- Outer wall of a heated oil bath. Users lift the full bath by it, 64 N.
- Datum: middle of the oval plan, z up from the bench, millimetres. Radii are about x ±18.
- Carries a rubber ring with its foot at z 179, radius 115.7 to 118.2, widening to 118.5 at z 190; 95 N down.
- The pan inside reaches 180 °C, with wall radius 107.3 at z 179. Its lip hangs over the housing's top, radius 119 to 121, down to z 192.
- Stands on a metal floor at z 8, round a rim of radius 103.1. Screws of 3.9 mm enter upward at (±108,0), (-30,-91) from z 17.5, and (0,102), (-89,102) from z 50.
- Rear: an inlet wall 36.6 wide, up to z 42.5, at y -109.
- Front: a panel 128 x 55 x 2.5 about x -36, lower edge at y 150, z 28.5, leaning back 25°. Hooks sit 55 either side, 47 up; floor keys lie 24.5 to 35 behind its face.
- Air and spills leave at the rim, at 48, 132, 237 and 303°.
- 4,000 a year.

Heat from the pan, mains inside and lifting by hand call for a stiff, flame-retardant plastic: PBT-GF30 V0. Injection moulding forms wall, hood, pod and bosses in one shot.

- The wall is mostly 3 mm, with 0.6 degrees of draft on the pod and hood. It thickens to 4.2 mm below the ring, which leaves a ledge 1.2 mm wide at z 179.
- Four notches, 50 mm wide at z 184, cut the top edge, so air and drips pass out above the ledge.
- The pod's roof falls forward 1.5 degrees and ends in an eave over the panel's top edge. Lips under it take the panel's hooks, and a seat in each cheek takes a floor key.
- A hood at the rear reaches down round the inlet's wall.
- Five bosses with 3.4 mm pilot holes take the screws. The three low ones are ribbed to the wall, and the middle front one hangs from a small shelf.

The part in build123d (millimetres):

```python
"""Housing."""

from functools import cache
from math import cos, radians, sin, tan
from build123d import *

END = 18
WALL, DRAFT = 3, 0.6
SKIRT_Z, SEAT_Z, KNEE_Z, SHOULDER_Z, TOP_Z = 8, 17.5, 74, 189, 191
KNEE_R = 118
TOP_R = 121.5
SKIN = [(106, SKIRT_Z), (109.5, 38), (KNEE_R, KNEE_Z), (TOP_R, SHOULDER_Z), (119.5, TOP_Z)]
FLARE = (TOP_R - KNEE_R) / (SHOULDER_Z - KNEE_Z)
LEDGE_Z, LEDGE_R = 179, (117, 118.2)  # the rim collar stands on it
ROOM = [(103.2, SEAT_Z), *((r - WALL, z) for r, z in SKIN[1:3]), (116.2, 113), *((r, LEDGE_Z) for r in LEDGE_R), (TOP_R - WALL, SHOULDER_Z), (118.6, TOP_Z)]
NOTCH_Z, NOTCH_FLOOR, NOTCH_ANGLES = 184, 50, (48, 132, 237, 303)
HOOD_W, HOOD_CLEAR, HOOD_Z = 43, 36.6, 43.5
POD_X, POD_W, POD_BACK, ROOF_Z, ROOF_T, ROOF_FALL = -36, 128, 58, 79.3, 2.5, 1.5
EAVE_Y, EAVE_Z = 128.5, 77.5  # the roof laps over the panel's top edge
LOW_SCREWS, HIGH_SCREWS = [(108, 0), (-108, 0), (-30, -91)], [(0, 102), (-89, 102)]
POST_Z, BOSS_H, PILOT_D = 50, 16, 3.4
INLET_Y = -109
LEAN = 25
PANEL_T = 2.5
FLOOR_T = 3
KEY_FRONT, KEY_BACK, KEY_PLAY = -24.5, -35, 0.2  # the floor keys into each cheek
PANEL = Plane((POD_X, 150, 28.5), x_dir=(-1, 0, 0), z_dir=(0, cos(radians(LEAN)), sin(radians(LEAN))))
HOOKS_X = (-55, 55)
HOOK_W = 10
HOOK_Y = 47
HOOK_PLAY = 0.5
UP = (Align.CENTER, Align.CENTER, Align.MIN)


def oval(section):
    """A section in the XZ plane, run round the oval plan."""
    start = section.rotate(Axis.Z, -90).translate((END, 0, 0))
    half = Solid.revolve(start, 180, Axis((END, 0, 0), (0, 0, 1))).fuse(Solid.extrude(start, (-2 * END, 0, 0)))
    return half.fuse(half.rotate(Axis.Z, 180)).clean()


def ring(rows):
    return oval(Face(Wire.make_polygon([(r, 0, z) for r, z in rows])))


def tub(rows):
    return ring([(0, rows[0][1]), *rows, (0, rows[-1][1])])


def drafted(x, y, width, depth, z0, z1, draft):
    """A block about (x, y), of that size at z0, which narrows toward z1."""
    less = 2 * abs(z1 - z0) * tan(radians(draft))
    return Solid.make_loft([Wire.make_rect(width - d, depth - d, Plane((x, y, z))) for z, d in ((z0, 0), (z1, less))], ruled=True)


def post(x, y, d, z0, z1, draft):
    """A round post, of that diameter at z0, which narrows toward z1."""
    high = abs(z1 - z0)
    return Solid.make_cone(d / 2, d / 2 - high * tan(radians(draft)), high, Plane((x, y, z0), z_dir=(0, 0, z1 - z0)))


def on_round(angle):
    """The middle of the half round on that side, with x pointing outward at the angle."""
    return Location((END if cos(radians(angle)) > 0 else -END, 0, 0), (0, 0, angle))


def upper_r(z):
    return KNEE_R + FLARE * (z - KNEE_Z)


ROOF = Plane((POD_X, 124, ROOF_Z)).rotated((-ROOF_FALL, 0, 0))
EAVE = Plane((POD_X, 124, EAVE_Z)).rotated((1, 0, 0))
POD_FRONT = PANEL.offset(-PANEL_T)
POD_FLOOR = Plane(PANEL.origin, x_dir=PANEL.x_dir, z_dir=PANEL.y_dir)


def hood(inset, width, z0):
    """The upper wall, carried on down at the rear."""
    wall = tub([(upper_r(z) - inset, z) for z in (z0, KNEE_Z)])
    return wall & drafted(0, -110, width, 30, KNEE_Z, z0, DRAFT)


def hood_channel():
    return hood(WALL, HOOD_CLEAR + 0.6, HOOD_Z)


def hood_mouth():
    return drafted(0, -110, HOOD_CLEAR + 0.8, 30, SKIRT_Z, HOOD_Z, DRAFT)


def pod_block(front):
    return drafted(POD_X, (POD_BACK + front) / 2, POD_W + 0.6, front - POD_BACK, ROOF_Z + 3, SKIRT_Z, DRAFT)


def pod():
    with BuildPart() as part:
        add(pod_block(160))
        split(bisect_by=POD_FRONT, keep=Keep.BOTTOM)
        split(bisect_by=POD_FLOOR, keep=Keep.TOP)
        add(pod_block(EAVE_Y).split(EAVE, Keep.TOP))
        split(bisect_by=ROOF, keep=Keep.BOTTOM)
        with BuildSketch(Plane(PANEL.location * Plane.YZ.location)):  # seats of the floor's keys
            Polygon((0, KEY_FRONT + KEY_PLAY), (FLOOR_T, KEY_FRONT + KEY_PLAY), (FLOOR_T, KEY_BACK - KEY_PLAY), (0, KEY_BACK - 1.9), align=None)
        extrude(amount=POD_W, both=True, mode=Mode.SUBTRACT)
    return part.part


def pod_room():
    return drafted(POD_X, POD_BACK + 50, POD_W - 5, 104, SKIRT_Z, ROOF_Z - ROOF_T, DRAFT)


def notches():
    with BuildPart() as part:
        for angle in NOTCH_ANGLES:
            with BuildSketch(Plane(on_round(angle) * Plane.YZ.offset(100).location)):
                with Locations((0, NOTCH_Z)):
                    Trapezoid(NOTCH_FLOOR + 16, 10, 51, rotation=180, align=(Align.CENTER, Align.MAX))
            extrude(amount=30)
    return part.part


@cache
def make_housing():
    with BuildPart() as part:
        add(tub(SKIN))
        add(hood(0, HOOD_W, SKIRT_Z))
        add(pod())
        add(tub([(ROOM[0][0] + 0.2, SKIRT_Z), *ROOM]), mode=Mode.SUBTRACT)
        add([hood_channel(), hood_mouth(), pod_room(), notches()], mode=Mode.SUBTRACT)
        with Locations(*(on_round(a) * Pos(TOP_R - 2.4, 0, NOTCH_Z) for a in NOTCH_ANGLES)):
            Cone(0.7, 0.6, 1.2, align=UP)
        with Locations((0, INLET_Y + 0.5, HOOD_Z)):  # closes the hood over the inlet's wall
            Box(HOOD_CLEAR + 2, 6.5, 2, align=(Align.CENTER, Align.MAX, Align.MIN))
        inside = tub([(r + WALL / 2, z) for r, z in ROOM[:3]])
        for (x, y), way in zip(LOW_SCREWS, (0, 180, 262)):  # bosses tied to the wall
            add(post(x, y, 9, SEAT_Z, SEAT_Z + BOSS_H, 1))
            add(Location((x, y), way) * drafted(12, 0, 18, 2.4, SEAT_Z, SEAT_Z + BOSS_H - 2, DRAFT) & inside)
            add(post(x, y, PILOT_D, SEAT_Z + BOSS_H, SEAT_Z, 0.3), mode=Mode.SUBTRACT)
        with BuildSketch(Plane.XY.offset(ROOF_Z - ROOF_T)):  # shelf for the middle boss
            with Locations((HIGH_SCREWS[0][0], HIGH_SCREWS[0][1] + 5.5)):
                SlotCenterToCenter(11, 10, rotation=90)
        extrude(amount=ROOF_T)
        for x, y in HIGH_SCREWS:
            add(post(x, y, 8.6, ROOF_Z - ROOF_T, POST_Z, DRAFT))
            add(post(x, y, PILOT_D, POST_Z, ROOF_Z - 3, 0.3), mode=Mode.SUBTRACT)
        with BuildSketch(POD_FRONT):  # lips for the panel's hooks
            with Locations(*((x, HOOK_Y + HOOK_PLAY) for x in HOOKS_X)):
                Trapezoid(HOOK_W + 5.5, 8.5, 80, rotation=180, align=(Align.CENTER, Align.MAX))
        extrude(amount=-2.5)
    return part.part


result = make_housing()
```
